- First pinion of a micro servo's gear train, fixed on the motor shaft. Datum: the lower end of the shaft's flat, z up along the shaft.
- Shaft: 1 mm across, flat 0.35 mm from its axis, ending at z 1.9.
- Drives a wheel 5.6 mm away: 47 teeth, module 0.2, 25° pressure angle, shift -0.35, 9.72 mm over the tips, face z 0.2 to 1.0. That wheel may float up by 0.15.
- Passes through a 3.6 mm hole at assembly; a stop hangs at z 2.2.
- 22,000 rpm free, 0.9 mN m at stall, both directions.
- Light grease, 0 to 55 °C. 200,000 a year.

Centre distance and module leave no choice of teeth: 2 x 5.6 / 0.2 - 47 = 9. So few teeth need a positive shift, +0.35, which matches the wheel's and thickens the roots.

The trouble is the hub. The root circle is 1.38 mm across and the bore 0.97, so only 0.2 mm of wall is left. Nylon (PA6) fills that when injection moulded. The tooth load is small, 0.9 / 0.9 = 1 N.

The bore is 0.03 mm tight on the round, to keep the pinion in place, and has a flat that carries the torque. A plain round bore would lean on the press alone, and so thin a hub can't grip hard.

It is 1.8 mm long: it spans the wheel with its float, uses nearly all the shaft and stays 0.4 mm under the stop.

The model, in CadQuery:

```python
"""Motor pinion. Pressed on down to the end of the shaft's flat, which carries the torque"""

from math import acos, cos, pi, radians, sin, tan
import cadquery as cq

ROOT_ROUND, FULL_ROUND = 0.15, 0.35


class Stage:
    def __init__(self, pinion, wheel, module, width, shift, pinion_addendum, wheel_addendum, wheel_round):
        self.pinion, self.wheel = pinion, wheel
        self.module, self.width, self.shift = module, width, shift
        self.pinion_addendum, self.wheel_addendum = pinion_addendum, wheel_addendum
        self.wheel_round = wheel_round


# The train's four stages from the motor out; this pinion belongs to the first. Behind each: its contact ratio as drawn and with
# all play taken up, and the bending stress in its roots at the motor's stall torque, where one tooth carries all
STAGES = [
    Stage(9, 47, 0.2, 0.8, 0.35, 0.9, 1.15, ROOT_ROUND),  # 1.38, 1.21; 11 MPa
    Stage(10, 47, 0.2, 0.8, 0.35, 0.9, 1.1, ROOT_ROUND),  # 1.35, 1.19; 45 MPa
    Stage(7, 23, 0.38, 1.7, 0.35, 0.88, 1, FULL_ROUND),  # 1.20, 1.11; 43 MPa
    Stage(7, 23, 0.38, 4.6, 0.35, 0.88, 1, FULL_ROUND),  # 1.20, 1.07; 47 MPa
]
PRESSURE_ANGLE, BACKLASH, TIP_CLEARANCE = 25, 0.03, 0.05
PINION_H = 1.8
PINION_PRESS = 0.03
SHAFT_D = 1
SHAFT_FLAT = 0.35


def level(z):
    return cq.Workplane("XY", origin=(0, 0, z))


def teeth_outline(z, stage, pinion):
    """A stage's pinion or wheel at height z: involute teeth with round roots, one of them along +x."""
    module, teeth, shift = (stage.module, stage.pinion, stage.shift) if pinion else (stage.module, stage.wheel, -stage.shift)
    own, mate = (stage.pinion_addendum, stage.wheel_addendum) if pinion else (stage.wheel_addendum, stage.pinion_addendum)
    alpha, pitch_r, step = radians(PRESSURE_ANGLE), module * teeth / 2, 360 / teeth
    base_r, tip_r, foot_r = pitch_r * cos(alpha), pitch_r + module * (shift + own), pitch_r + module * (shift - mate)
    thickness = module * (pi / 2 + 2 * shift * tan(alpha)) - BACKLASH / 2
    round_r = foot_r + (ROOT_ROUND if pinion else stage.wheel_round) * module
    start_r = max(base_r, round_r)

    def flank(r, side, turn=0.0):
        roll = acos(min(base_r / r, 1))
        half = thickness / (2 * pitch_r) + tan(alpha) - alpha - tan(roll) + roll
        angle = radians(turn) + side * half
        return r * cos(angle), r * sin(angle)

    radii = [start_r + (tip_r - start_r) * (k / 4) ** 1.5 for k in range(5)]
    outline = level(z).moveTo(*flank(round_r, -1))
    for turn in (k * step for k in range(teeth)):
        if start_r > round_r:
            outline = outline.lineTo(*flank(start_r, -1, turn))
        outline = (
            outline.spline([flank(r, -1, turn) for r in radii[1:]], includeCurrent=True)
            .threePointArc(flank(tip_r, 0, turn), flank(tip_r, 1, turn))
            .spline([flank(r, 1, turn) for r in radii[-2::-1]], includeCurrent=True)
        )
        if start_r > round_r:
            outline = outline.lineTo(*flank(round_r, 1, turn))
        outline = outline.threePointArc(flank(foot_r - TIP_CLEARANCE, 0, turn + step / 2), flank(round_r, -1, turn + step))
    return outline.close()


shaft = (
    cq.Workplane("XY")
    .circle((SHAFT_D - PINION_PRESS) / 2)
    .extrude(PINION_H)
    .cut(
        cq.Workplane("XY", origin=(SHAFT_FLAT, 0, 0))
        .box(SHAFT_D, SHAFT_D, PINION_H, centered=(False, True, False))
    )
)
pinion = teeth_outline(0, STAGES[0], True).extrude(PINION_H).cut(shaft)

result = pinion
```
